A freezer door should shut itself from about 90°, stay open beyond 100° and stop at 115°. Design the fixed cam that does this. It sits on the lower hinge round the door's pin, 7.8 mm across. Seen from above, the door opens anticlockwise; sizes are from the pin's axis and the hinge's top.

A 7 mm hole in the 4 mm hinge, 22 mm left and 19.5 mm back, can key the cam.

On the door, a flat-nosed plunger presses from the left, 3.2 to 9.8 mm up. Shut, its nose is 7.8 mm from the axis and it pushes with 79 N, plus 8.7 N per millimetre pushed back, 9.9 mm at most. Its housing ends 19 mm left and is 20 mm wide, centred on the axis.

The door stands on the cam through a 3 mm stop plate, 10 mm up, with 170 N at most. The plate's stop edge is radial, reaches out to 22.5 mm and, shut, points 45° forward of right. A 100 N push on the door's edge, 578 mm out, must be held. 2,000 a year, greased.

The plunger needs an eccentric. A 12 mm radius set 6 mm off the axis, 45° forward of right, pushes it back 9.9 mm over the swing. At 45° the springs give 116 N on a 6 mm lever, or 0.7 N·m of closing torque. At 115° the lever is down to 2 mm, where friction should hold the door. But it must hold from 100°, where 159 N on 3.4 mm still give 0.55 N·m, and yield at 90°, to 0.65 N·m. That band is narrow; both need testing.

The lug's face lies at 70°, because the stop edge starts at −45° and turns 115°. The lug is 8 × 10 mm and 12.5 mm high, 0.5 mm below the door. It sees 100 × 578 / 19 = 3 kN on a patch of 7.5 × 2.5 mm, or 160 MPa. That is the weak spot, also to be tested.

An arm passes behind the housing to a 6.7 mm peg, which keys the cam at 2 kN / 35 mm² = 57 MPa. A 13 mm boss carries the door.

Lug and boss above and peg below suit investment casting, in strong 42CrMo4. The 8 mm bore is drilled afterwards to fit the pin.

The model, in OpenSCAD:

```openscad
// Closer cam. On the greased eccentric the sprung plunger turns the door shut from about 90 degrees; beyond, friction holds it open.
// The lug stops the door, and the peg keys the cam to the hinge.

$fn = 96;

DOOR_SWING = 115;
HINGE_T = 4;
PIN_D = 8;
LOWER_LEG = 36;
STOP_T = 3;
STOP_ANGLE = -45;
CAM_PEG = [-22, 19.5];
ECCENTRIC = 6 * [cos(-45), sin(-45)];
ECCENTRIC_R = 12;
CLOSER_Z = [37, 46];

drilled = true;

body = 7.5;
top = CLOSER_Z[1] - LOWER_LEG;
corner_r = 4;
eps = 0.01;

module outline() {
    // Round the outer and inner corners alike
    offset(r = -corner_r) offset(r = 2 * corner_r) offset(delta = -corner_r)
        polygon([[-7, -4], [12, -4], [12, 26], [-29, 26], [-29, 13], [-7, 13]]);
    // The lower corners stay square
    translate([-7, -4]) square([19, 10]);
    translate(ECCENTRIC) circle(ECCENTRIC_R);
}

module cam() {
    difference() {
        union() {
            linear_extrude(body) outline();
            // Lug
            rotate([0, 0, STOP_ANGLE + DOOR_SWING])
                translate([15, 0, 0])
                    cube([8, 10, top + STOP_T - 0.5]);
            // Boss
            cylinder(d = 13, h = top);
            // Peg
            translate([CAM_PEG[0], CAM_PEG[1], -HINGE_T])
                cylinder(d = 6.7, h = HINGE_T + 1);
        }
        if (drilled)
            translate([0, 0, -eps]) cylinder(d = PIN_D, h = top + 2 * eps);
    }
}

cam();
```
